When a hand vacuum is set down in its cradle, four studs on its belly must meet four springs in the cradle's floor. Design the spring. Take y from the stud's axis and z from the floor's upper face, in mm.
- Studs stand 9 apart. Each has a flat face 2 across at z = 2.4 when docked.
- Ribs on the vacuum flank each stud: their nearest sides are 3.8 away, they reach down to z = 1.6 and extend to 10 either way in y.
- A 2.2 screw holds the spring at y = 20.
- A wire is soldered on below the floor, which is 1.8 thick and has a slot 3.6 wide from y = 25.1 to 26.6. There is 5 of room under it.
- About 0.5 N of contact force, up to 1 A, thousands of dockings, household dust.
- Yearly need: 120,000.

Spring, conductor and solder tag can be one strip, so the contact is stamped and bent from 0.2 mm phosphor bronze and gold plated against tarnish.

The foot is 6 mm wide, which leaves 3 mm to its neighbour. From a bend at y = 15 an arm of 17.5 mm rises under the stud. It is drawn as it lies when docked, at 7.8°, just touching the stud's face. The forming tool has to set it higher. The rising arm meets the far edge of that face, 16 mm from the bend: at about 3.6 mm/N, 0.5 N needs some 1.8 mm there. The root then sees 8 N mm, or about 200 MPa.

The arm tapers from 6 to 2.5 mm. That evens out the bending, and lets it pass between the ribs even if the foot has turned a little on its single screw. At the other end a tail 3 mm wide drops through the slot and stands 2.8 mm below the floor for the wire.

The part in FreeCAD (millimetres):

```python
"""Dock contact. A leaf along y, about its foot's underside. The arm rises toward -y and tapers, to pass between the ribs beside its stud; the solder tail hangs through the cradle's floor."""

import math
import FreeCAD as App
import Part
from FreeCAD import Vector

SIDES = (-1, 1)
SMALL_CLEAR = 2.4
LEAF, LEAF_W, LEAF_TIP, LEAF_SCREW, LEAF_RISE = 0.2, 6, 2.5, 20, 7.8
LEAF_KNEE, LEAF_ARM, LEAF_NECK, LEAF_HEEL, LEAF_TAIL, LEAF_BEND = 15, 17.5, 24, 25.3, (3, 4), 0.6


def polar(r, angle, centre=(0, 0)):
    return centre[0] + r * math.cos(math.radians(angle)), centre[1] + r * math.sin(math.radians(angle))


def polyline(*points):
    """Straight edges through (y, z) points on the leaf's side."""
    points = [Vector(-LEAF_W / 2, *p) for p in points]
    return [Part.LineSegment(a, b).toShape() for a, b in zip(points, points[1:])]


def arc(r, start, end, centre):
    """A round edge on the leaf's side."""
    return Part.Arc(*[Vector(-LEAF_W / 2, *polar(r, a, centre)) for a in (start, (start + end) / 2, end)]).toShape()


def prism(points, z0, z1):
    """The polygon at z0, drawn to z1."""
    points = [Vector(x, y, z0) for x, y in points]
    return Part.Face(Part.makePolygon(points + points[:1])).extrude(Vector(0, 0, z1 - z0))


def slab(x0, x1, y0, y1, z0, z1):
    return prism([(x0, y0), (x1, y0), (x1, y1), (x0, y1)], z0, z1)


knee, heel = (LEAF_KNEE, LEAF + LEAF_BEND), (LEAF_HEEL, -LEAF_BEND)
rise, outer = -90 - LEAF_RISE, LEAF_BEND + LEAF
tip = [polar(LEAF_ARM, rise - 90, polar(r, rise, knee)) for r in (outer, LEAF_BEND)]
tail = -LEAF_BEND - LEAF_TAIL[1]

edges = polyline(polar(outer, rise, knee), *tip, polar(LEAF_BEND, rise, knee))
edges += [arc(LEAF_BEND, rise, -90, knee)]
edges += polyline((LEAF_KNEE, LEAF), (LEAF_HEEL, LEAF))
edges += [arc(outer, 90, 0, heel)]
edges += polyline(polar(outer, 0, heel), (LEAF_HEEL + outer, tail), (LEAF_HEEL + LEAF_BEND, tail), polar(LEAF_BEND, 0, heel))
edges += [arc(LEAF_BEND, 0, 90, heel)]
edges += polyline((LEAF_HEEL, 0), (LEAF_KNEE, 0))
edges += [arc(outer, -90, rise, knee)]
part = Part.Face(Part.Wire(edges)).extrude(Vector(LEAF_W, 0, 0))

cuts = [slab(s * LEAF_TAIL[0] / 2, s * LEAF_W, LEAF_NECK, 30, -8, 2) for s in SIDES]
cuts.append(Part.makeCylinder(SMALL_CLEAR / 2, 2, Vector(0, LEAF_SCREW, -1)))
end = LEAF_KNEE - LEAF_ARM
cuts += [prism([(s * LEAF_TIP / 2, end), (s * LEAF_W, end), (s * LEAF_W / 2, LEAF_KNEE)], -1, 5) for s in SIDES]
for tool in cuts:
    part = part.cut(tool)

result = part.removeSplitter()
Part.show(result)
```
